A walking robot's leg links swing on plain pins. This part closes the free end of a pin, so that the link cannot slide off.

- The pin is 7.94 mm across, with a 0.4 mm chamfer at its end and an M5 thread 9 mm deep. Its end stands 0.6 mm proud of the link when the link is pushed back.
- The link has an 8 mm hole with 0.4 mm chamfers and a rounded end 17 mm wide. It must keep its end play and turn freely when this part is tight.
- A foot dragged sideways can lever the link outward with up to 110 N.
- It is fitted and removed from outside with a hexagon key. Nothing on it may catch on cables or clothing.
- Indoor and dry outdoor use. 1,600 are needed a year.

The screw is turned from 6061-T6 bar, then tumbled and anodised. Its flat underside seats on the end of the pin, so tightening never squeezes the link.

The head is 13 mm across. It overlaps the chamfered hole by 2.1 mm all round and stays inside the link's 17 mm end. It is a low dome, 3.3 mm high with a 0.6 mm rim, so that nothing catches on it.

The M5 shank is 7 mm long and cannot bottom in the 9 mm thread. A relief 3.9 mm across and 1.5 mm long under the head lets the thread finish cleanly and the head sit flat. At that neck 110 N gives 110 / 11.9 = 9 MPa. Pushing at the head's edge alone, it could add 110 x 6.5 / 5.8 = 123 MPa in bending. Both together stay well under the yield of 6061-T6, so aluminium is strong enough.

The 3 mm hexagon socket is 1.8 mm deep. Its pilot hole ends just above the underside of the head, and the neck stays solid.

The link rubs on the head, and the short neck stretches so little that slight settling frees it, so a dry screw can work loose and let the link off. The screw is therefore fitted with a drop of low-strength threadlocker in the pin's thread, with the activator for anodised aluminium; a hexagon key still undoes it, and it gets a fresh drop each time it is refitted. A stronger grade could round out the shallow aluminium socket or twist off the neck when the screw is removed.

CAD program (FreeCAD, mm):

```python
"""Pivot screw; it is fitted with low-strength threadlocker."""

import math
import FreeCAD as App
import Part
from FreeCAD import Vector

PITCH = {1.6: 0.35, 2: 0.4, 2.5: 0.45, 3: 0.5, 4: 0.7, 5: 0.8}
DOME_D, DOME_H, DOME_RIM = 13, 3.3, 0.6
DOME_R = ((DOME_D / 2) ** 2 + (DOME_H - DOME_RIM) ** 2) / (2 * (DOME_H - DOME_RIM))
PIN_THREAD = 5
PIVOT_SCREW_L, RELIEF_D, RELIEF_W = 7, 3.9, 1.5
DOME_SOCKET = (3, 1.8, 2.2)


def turned(profile):
    """A body of revolution through points (radius, height)."""
    points = [Vector(r, 0, z) for r, z in profile]
    face = Part.Face(Part.makePolygon(points + points[:1]))
    return face.revolve(Vector(0, 0, 0), Vector(0, 0, 1), 360)


def drilled(*steps):
    """The room of a blind hole down from z = 0: steps of (diameter, depth), ending in a 118 degree point."""
    profile, top = [(0, 0)], 0
    for diameter, depth in steps:
        profile += [(diameter / 2, -top), (diameter / 2, -depth)]
        top = depth
    return turned(profile + [(0, -top - steps[-1][0] / 2 / math.tan(math.radians(59)))])


def hex_socket(af, depth, drill_depth):
    """The room of a broached hexagon socket over its pilot hole, down from z = 0."""
    corner_r = af / 2 / math.cos(math.radians(30))
    corners = [Vector(corner_r * math.cos(math.radians(60 * i)), corner_r * math.sin(math.radians(60 * i)), 0) for i in range(6)]
    hexagon = Part.Face(Part.makePolygon(corners + corners[:1]))
    return drilled((af, drill_depth)).fuse(hexagon.extrude(Vector(0, 0, -depth))).removeSplitter()


def dome():
    """A domed head on z = 0."""
    top, rim = Vector(0, 0, DOME_H), Vector(DOME_D / 2, 0, DOME_RIM)
    half = math.asin(DOME_D / 2 / DOME_R) / 2
    middle = Vector(DOME_R * math.sin(half), 0, DOME_H - DOME_R + DOME_R * math.cos(half))
    outline = Part.makePolygon([top, Vector(0, 0, 0), Vector(DOME_D / 2, 0, 0), rim])
    arc = Part.Arc(rim, middle, top).toShape()
    face = Part.Face(Part.Wire(outline.Edges + [arc]))
    return face.revolve(Vector(0, 0, 0), Vector(0, 0, 1), 360)


def threaded_end(thread, length):
    return [(thread / 2 - PITCH[thread] * 0.7, -length), (thread / 2, PITCH[thread] * 0.7 - length)]


screw = dome()
screw = screw.fuse(turned([(0, -PIVOT_SCREW_L), *threaded_end(PIN_THREAD, PIVOT_SCREW_L), (PIN_THREAD / 2, -RELIEF_W), (RELIEF_D / 2, -RELIEF_W), (RELIEF_D / 2, 0), (0, 0)])).removeSplitter()
screw = screw.cut(hex_socket(*DOME_SOCKET).translated(Vector(0, 0, DOME_H))).removeSplitter()

result = screw
Part.show(result)
```
